A wafer bakes on a hot plate at up to 300 °C; this lid keeps draughts off it and lets solvent vapour out. It swings up 110° about a rear pin and may take at most 10 N to lift at the front.

Measure from the pin, forward and up. The tray below runs from 5.5 to 225.5 mm forward and is 220 mm wide, with its rim 0.5 mm below the pin. Two ears in its side walls, 199 to 224 mm forward and 18.5 mm above the pin, carry the shut lid. The hot plate's face, on which the wafer lies, is 10.5 mm above the pin, and the base's deck 49 mm below it.

The hinge leaves sit on the lid's rear face, 5.5 mm forward, with M4 screws 12.5 mm above the pin at ±47.5 and ±72.5 mm from the middle, and an earth screw at +88, on the right seen from the front. They thread into a bar inside. A handle on two M4 screws, 30 mm apart, may be added. Wiped with acetone. 300 a year.

The lid is a pan of 1.5 mm stainless steel 304, laser cut, folded, welded at the corners and polished, since vapour and solvent reach it all day.

At 230 mm square it clears the tray by 3.5 mm at the sides and 8.5 mm in front. It is 47 mm high: the skirt covers 26.5 mm of the tray's wall against draughts and ends 22 mm above the deck. Resting on the ears, the underside of its top is 8 mm above the hot plate's face, and a little over 7 mm above the wafer. The rear skirt is only 19.5 mm deep and ends 0.5 mm above the pin, so that the lid can turn.

The vents are 76 holes of 4 mm, one in the middle and five rings at 10 mm steps, 9.5 cm² in all. The sheet weighs about 1.03 kg. With bar and hinge leaves, lifting the front takes 5.6 N.

The hinge holes are 4.5 mm. Two more in the front skirt wait for a handle; until one is fitted, hot bakes need a glove.

CAD program (FreeCAD, mm):

```python
"""Lid. Origin in the middle of the top face, z up, front towards -y. The hinge pin is at y = 120.5, z = -20."""

import math

import FreeCAD as App
import Part
from FreeCAD import Vector

CLEAR = {3: 3.4, 4: 4.5, 5: 5.5}  # clearance hole by thread
BOND_X = 88
LID_W = 230
LID_H = 47
LID_T = 1.5
SEAM, SKIRT_R = 0.2, 5
VENT_D, VENT_STEP, VENT_RINGS, VENT_FIRST = 4, 10, 5, 5  # each ring has five holes more
HANDLE_D, HANDLE_PITCH, HANDLE_DOWN = 4.5, 30, 22
HINGE_W = 40
HINGE_HOLES = 25
HINGE_X = 60
HINGE_GAP = 0.5  # from the pin's level to the tray's rim and the rear skirt
HINGE_SCREW_XS = [s * HINGE_X + h * HINGE_HOLES / 2 for s in (-1, 1) for h in (-1, 1)]
LID_TAPS = [(x, HINGE_HOLES / 2) for x in HINGE_SCREW_XS + [BOND_X]]


def pan(width, height, t):
    """Square pan, open side up, with relieved corners and open seams."""
    shell = Part.makeBox(width, width, height, Vector(-width / 2, -width / 2, 0))
    shell = shell.makeFillet(2 * t, [e for e in shell.Edges if e.CenterOfMass.z < t])
    inside = width - 2 * t
    cavity = Part.makeBox(inside, inside, height, Vector(-inside / 2, -inside / 2, t))
    cavity = cavity.makeFillet(t, [e for e in cavity.Edges if e.CenterOfMass.z < 2 * t])
    shell = shell.cut(cavity)
    relief = 2 * t
    seam = t + SEAM
    for x in (-width / 2, width / 2):
        for y in (-width / 2, width / 2):
            shell = shell.cut(Part.makeBox(2 * relief, 2 * relief, 2 * relief,
                                           Vector(x - relief, y - relief, -relief)))
            shell = shell.cut(Part.makeBox(2 * seam, 2 * seam, height,
                                           Vector(x - seam, y - seam, 0)))
    return shell


blank = pan(LID_W, LID_H, LID_T).rotated(Vector(0, 0, 0), Vector(1, 0, 0), 180)

# the rear skirt ends at the hinge pin
skirt_end = HINGE_GAP - HINGE_W / 2
lid = blank.cut(Part.makeBox(LID_W, 2 * LID_T, LID_H,
                             Vector(-LID_W / 2, LID_W / 2 - LID_T, skirt_end - LID_H)))

# lower rear corners of the side skirts
corners = [e for e in lid.Edges
           if e.CenterOfMass.z < -LID_H + 0.01 and e.CenterOfMass.y > LID_W / 2 - 2 * LID_T]
lid = lid.makeFillet(SKIRT_R, corners)

# vents
holes = [Part.makeCylinder(VENT_D / 2, LID_T, Vector(0, 0, -LID_T))]
for n in range(1, VENT_RINGS + 1):
    count = n * VENT_FIRST
    for i in range(count):
        a = math.radians(-90 + i * 360 / count)
        holes.append(Part.makeCylinder(
            VENT_D / 2, LID_T,
            Vector(n * VENT_STEP * math.cos(a), n * VENT_STEP * math.sin(a), -LID_T)))

# handle screws, in the front skirt
for x in (-HANDLE_PITCH / 2, HANDLE_PITCH / 2):
    holes.append(Part.makeCylinder(HANDLE_D / 2, LID_T,
                                   Vector(x, -LID_W / 2, -HANDLE_DOWN), Vector(0, 1, 0)))

# hinge screws and bond, in the rear skirt
for x, z in LID_TAPS:
    holes.append(Part.makeCylinder(CLEAR[4] / 2, LID_T,
                                   Vector(x, LID_W / 2, z - HINGE_W / 2), Vector(0, -1, 0)))

lid = lid.cut(holes)

result = lid
Part.show(result)
```
